- Carries the upper, driven nut of a robot's vertical spindle across three posts.
- Datum: the spindle axis and the posts' tops; angles from the arm's length.
- Posts: M4 threads at 42.5 mm radius, at −80°, 20° and 120°. Drive belts leave through the wide gap between the last and the first.
- Nut: its bearing ring has a 72 mm flange, 6 mm thick, that rests on this piece from above, with six holes for M4 × 10 screws on a 64 mm circle. A 56 mm body reaches 6 mm below the flange.
- The spindle itself must set the nut's centre, so the ring needs some sideways freedom before its screws are tightened.
- Load: 360 N peak along the axis, both ways.
- Inside a closed cover, dry.
- Quantity: 4,000 a year.

With no height to build except a flat seat, this is a disc of 4 mm S235 sheet, cut by laser, then drilled and tapped, and zinc plated.

The thickness follows the screws. An M4 × 10 through the 6 mm flange has 4 mm left, so the plate is threaded right through and no screw end stands out below.

The bore is 56.4 mm. That gives the 56 mm body 0.2 mm all round, so the nut finds its own centre on the spindle before it is screwed down. A tight bore would force the spindle to follow the posts' errors.

The disc is 96 mm across. Three 4.5 mm holes at 42.5 mm radius meet the posts and keep 3.25 mm to the rim. Their 7 mm screw heads clear the nut's flange by 3 mm. At 360 N each of the six nut screws carries 60 N, so stiffness matters here, not strength.

The part in CadQuery (millimetres):

```python
"""Nut plate."""

import math
import cadquery as cq

CLEAR = {3: 3.4, 4: 4.5, 5: 5.5, 6: 6.6, 8: 9}  # ISO 273 medium
PLATE = 4


def polar(r, angle, centre=(0, 0)):
    return (centre[0] + r * math.cos(math.radians(angle)), centre[1] + r * math.sin(math.radians(angle)))


def circle_of(d, count, start=0, centre=(0, 0)):
    return [polar(d / 2, start + 360 * k / count, centre) for k in range(count)]


NUT_RING = 56
NUT_RING_SCREWS = circle_of(64, 6, 30)
NUT_PLATE_SCREWS = [polar(42.5, angle) for angle in (-80, 20, 120)]

plate = (
    cq.Workplane("XY")
    .circle(96 / 2)
    .circle((NUT_RING + 0.4) / 2)  # the nut centres itself on the shaft
    .extrude(PLATE)
)
plate = plate.cut(cq.Workplane("XY").pushPoints(NUT_RING_SCREWS).circle(4 / 2).extrude(PLATE))
plate = plate.cut(cq.Workplane("XY").pushPoints(NUT_PLATE_SCREWS).circle(CLEAR[4] / 2).extrude(PLATE))

result = plate
```
